- Carries the turning bell of a small brushless motor and centres its propeller. Up to 56,600 rpm unloaded.
- Heights are from the motor's base face, in mm.
- Two ball bearings, 1.5 x 4 x 2, at 0 to 2 and 7.8 to 9.8. Their inner rings are 2.2 across and must slide off for repair.
- Aluminium bell cap: 2.0 H7 bore from 10.9 to 13.0, pressed on from above; it must stop at 10.9.
- Propeller hub: 1.55 bore, 5 high, sits at 13.0. Screws into the cap carry its torque.
- Below the lower bearing: a 0.2 shim, then a 0.3 thick E-clip for a 1.2 groove, with 0.05 end float.
- Thrust of 3 N lifts the cap.
- 1,200 a year.

Thrust pulls the cap away from any shoulder beneath it, so the fit itself has to hold. The seat is ground to s6 in the cap's 2 mm H7 bore, 0.004 to 0.020 mm tight. A collar, 2.5 mm across and 0.8 mm high, stops the cap at 10.9 mm.

Below the collar the 2 mm diameter ends at 9.8 mm and rests on the upper bearing's inner ring. The collar stays 0.3 mm above the bearing. From there down the shaft is 1.5 mm, a push fit in both bearings.

The clip's groove is 0.4 mm wide and gives the 0.05 mm float under shim and clip. The 1.05 mm of steel below it sees 3 / (π x 1.2 x 1.05) = 0.8 MPa in shear.

A 3.5 mm stub centres the propeller. The shaft is turned soft from 420 stainless bar, then hardened and ground, since bearing and press fits need microns.

CAD program (build123d, mm):

```python
"""Motor shaft."""

from build123d import *

MOTOR_H = 13
STATOR_H = 6
STATOR_Z = 3.8
STATOR_TOP = STATOR_Z + STATOR_H
RING_Z = 3.9
RING_H = 6.7
SPIGOT_H = 0.7
CAP_RECESS = 1
CAP_Z = RING_Z + RING_H - SPIGOT_H
SHAFT_D, SHAFT_SEAT_D, SHAFT_STUB, SHAFT_TAIL = 1.5, 2, 3.5, 1.6     # the 2 mm seat suits the smallest reamer
COLLAR_D, COLLAR_H = 2.5, 0.8                            # the cap is pressed down onto this collar
PRESS = 0.02
EDGE = 0.2
SHIM_T = 0.2
END_FLOAT = 0.05
CLIP_T = 0.3
GROOVE_D = 1.2
GROOVE_W = 0.4
GROOVE_Z = -SHIM_T - CLIP_T - END_FLOAT


def turned(profile):
    """A round body from its (radius, z) profile."""
    with BuildPart(mode=Mode.PRIVATE) as body:
        with BuildSketch(Plane.XZ):
            with BuildLine():
                Polyline(profile, close=True)
            make_face()
        revolve(axis=Axis.Z)
    return body.part


COLLAR_TOP, SEAT_R = CAP_Z + CAP_RECESS, (SHAFT_SEAT_D + PRESS) / 2
SHAFT_PROFILE = [(0, -SHAFT_TAIL), (SHAFT_D / 2 - EDGE, -SHAFT_TAIL), (SHAFT_D / 2, EDGE - SHAFT_TAIL),
                 (SHAFT_D / 2, GROOVE_Z), (GROOVE_D / 2, GROOVE_Z), (GROOVE_D / 2, GROOVE_Z + GROOVE_W), (SHAFT_D / 2, GROOVE_Z + GROOVE_W),
                 (SHAFT_D / 2, STATOR_TOP), (SEAT_R, STATOR_TOP), (SEAT_R, COLLAR_TOP - COLLAR_H), (COLLAR_D / 2, COLLAR_TOP - COLLAR_H), (COLLAR_D / 2, COLLAR_TOP),
                 (SEAT_R, COLLAR_TOP), (SEAT_R, MOTOR_H - EDGE - 0.1), (SHAFT_D / 2, MOTOR_H),
                 (SHAFT_D / 2, MOTOR_H + SHAFT_STUB - EDGE), (SHAFT_D / 2 - EDGE, MOTOR_H + SHAFT_STUB), (0, MOTOR_H + SHAFT_STUB)]

with BuildPart() as shaft:
    add(turned(SHAFT_PROFILE))

result = shaft.part
```
